A switch box has a door hinged along its bottom edge on two hinges. This part is the box's half of each hinge, so we need 6,000 a year, for dry indoor use.

Take all sizes from the axis of the 5 mm hinge pin. The box's bottom plate is flat sheet steel with its underside 4.75 mm above the axis, and it runs back well beyond the hinge. The door's own knuckle sits in the middle of the hinge. It is 20 mm wide and 8.5 mm across, and turns through 180°. On both sides of that knuckle the door's edge sweeps past at 5.7 mm from the axis, so stay inside that.

Allow for the whole 150 N hand pull on the open door reaching one hinge, pulling forward.

The leaf has to hold a pin close under a flat plate, which a curled strip does in one piece. It is 2 mm DC01, laser-cut, curled and powder coated after welding to the plate; this soft grade takes the tight curl.

The curl's bore is 5.5 mm, which leaves the pin free. With 2 mm of metal round it, the barrel's radius is 4.75 mm. That brings the flat exactly against the plate's underside and keeps the barrel about 1 mm inside the door's sweep.

A 20.8 mm notch leaves 0.4 mm on each side of the door's knuckle. It runs 7 mm behind the axis, well clear of the knuckle's 4.25 mm radius. At 40 mm overall width, two barrels of 9.6 mm remain. The forward pull bends them by 150 × 3.75 / 12.8 = 44 MPa, which is low for this steel.

The flat reaches 26 mm behind the axis, for spot welds.

The part in FreeCAD (millimetres):

```python
"""Hinge leaf."""

import math

import FreeCAD as App
import Part
from FreeCAD import Vector

PLATE = 2
KNUCKLE = 2.75
KNUCKLE_W = 20
HINGE_W = 40


def knuckle(t, width, way):
    """Three quarters of a turn round the hinge pin, from the top toward +y or -y."""
    x = -width / 2

    def arc(r):
        m = r * math.sqrt(0.5)
        return Part.Arc(
            Vector(x, 0, r), Vector(x, way * m, -m), Vector(x, -way * r, 0)
        ).toShape()

    outer = arc(KNUCKLE + t)
    end = Part.LineSegment(
        Vector(x, -way * (KNUCKLE + t), 0), Vector(x, -way * KNUCKLE, 0)
    ).toShape()
    inner = arc(KNUCKLE)
    top = Part.LineSegment(
        Vector(x, 0, KNUCKLE), Vector(x, 0, KNUCKLE + t)
    ).toShape()
    curl = Part.Face(Part.Wire([outer, end, inner, top]))
    return curl.extrude(Vector(width, 0, 0))


leaf = knuckle(PLATE, HINGE_W, -1)
plate = Part.makeBox(HINGE_W, 26, PLATE, Vector(-HINGE_W / 2, 0, KNUCKLE))
leaf = leaf.fuse(plate).removeSplitter()

gap = KNUCKLE_W + 0.8
leaf = leaf.cut(Part.makeBox(gap, 14, 14, Vector(-gap / 2, -7, -7)))

result = leaf.removeSplitter()
Part.show(result)
```
